A small survey boat looks forward through a round glass window in its bow, and this part holds that window in and frames it. Take the lens axis as datum. The glass is pressed onto its O-ring by a steel ring with a flange 34 mm across and a neck 31 mm across. The flange's front lies level with the seat that our part lands on, and the neck stands 3.6 mm forward of the seat and should stay just proud. Two M3 threaded inserts wait in the seat, 27 mm to either side of the axis and 4 mm below it. The O-ring pushes back with roughly 150 N. There is room on the nose for 84 x 50 mm. It lives in spray, salt and sun, and we need 40 a year.

The job is a flat clamp with a hole, so I cut it from 3 mm aluminium sheet by laser, tumble the edges and anodise it black against salt and glare. At 3 mm the ring's neck stands 0.6 mm proud.

The hole is 31.3 mm. It clears the 31 mm neck and still covers the 34 mm flange by 1.35 mm all round.

The outline is 74 x 40 mm with an arched top and rounded corners. That leaves 4.35 mm of metal above and below the hole, which is the weakest section. With 150 N spread round the ring and screws 54 mm apart, the moment there is about 1.25 N m. On 8.7 x 3 mm this gives some 96 MPa, well below the yield of 6061-T6.

The two screw holes are 3.4 mm, and each leaves nearly 10 mm of metal to the window hole.

The model, in CadQuery:

```python
"""Bezel."""

import cadquery as cq

BEZEL_T = 3
BEZEL_SCREWS = [(-27, -4), (27, -4)]


def bezel_profile():
    """About the lens."""
    return (
        cq.Sketch()
        .segment((-37, 8), (-37, -20))
        .segment((37, -20))
        .segment((37, 8))
        .arc((37, 8), (0, 20), (-37, 8))
        .assemble()
        .vertices()
        .fillet(9)
        .reset()
    )


result = (
    cq.Workplane("XY")
    .placeSketch(bezel_profile())
    .extrude(BEZEL_T)
    .faces(">Z")
    .workplane(origin=(0, 0, BEZEL_T))
    .hole(2 * 15.65)
    .pushPoints(BEZEL_SCREWS)
    .hole(2 * 1.7)
)
```
